Twelve cables rise through the centre of a robot's base and must be held where they leave it, while the base twists them by up to 165° each way. A bought rubber grommet grips them. It is made for a 32 mm square hole with 8 mm corner radii in a 2 mm panel, and its lips are 38 mm square. With the harness axis as origin, two spacer posts with M8 threads in their ends stand at x = ±22, y = −34 mm, their tops level. A motor's flat side lies at y = +20.5 mm. The place is dry but dusty. Build rate is 300 robots a year.

Everything lies in one plane, so a flat plate is enough, and the grommet sets its thickness at 2 mm. I laser-cut it from S235, tumble the edges and zinc plate it. The hole is square to match the grommet, which therefore can't turn when the cables twist.

The plate is 64 mm wide and runs from y = −44 to +19.5. The front edge is the tight one: it leaves 3.5 mm of steel beside the hole, still backs the grommet's lip at 19 mm, and clears the motor by 1 mm. On the other three sides there is room, so the web is 16 mm beside the hole and 17 mm between it and the screw holes. Those are 9 mm for M8, which gives some play to centre the grommet over the cables. Corners are rounded to 6 mm.

The model, in FreeCAD:

```python
"""Harness guide."""

import FreeCAD as App
import Part
from FreeCAD import Vector

CLEAR = {3: 3.4, 4: 4.5, 5: 5.5, 6: 6.6, 8: 9, 10: 11}
GUIDE = dict(posts=[(-22, -34), (22, -34)], m=8, thick=2, hole=32, corner=8, edge=19.5)  # holds the harness; its grommet is square, against turning


def round_corners(solid, radius):
    upright = [e for e in solid.Edges if e.BoundBox.ZLength > GUIDE["thick"] / 2]
    return solid.makeFillet(radius, upright)


GUIDE_OUTLINE = [
    (-32, GUIDE["edge"]),
    (-32, GUIDE["posts"][0][1] - 10),
    (32, GUIDE["posts"][0][1] - 10),
    (32, GUIDE["edge"]),
]

outline = Part.makePolygon([Vector(x, y, 0) for x, y in GUIDE_OUTLINE + GUIDE_OUTLINE[:1]])
guide = round_corners(Part.Face(outline).extrude(Vector(0, 0, GUIDE["thick"])), 6)

hole = Part.makeBox(GUIDE["hole"], GUIDE["hole"], GUIDE["thick"], Vector(-GUIDE["hole"] / 2, -GUIDE["hole"] / 2, 0))
guide = guide.cut(round_corners(hole, GUIDE["corner"]))

for x, y in GUIDE["posts"]:
    guide = guide.cut(Part.makeCylinder(CLEAR[GUIDE["m"]] / 2, GUIDE["thick"], Vector(x, y, 0)))

result = guide
Part.show(result)
```
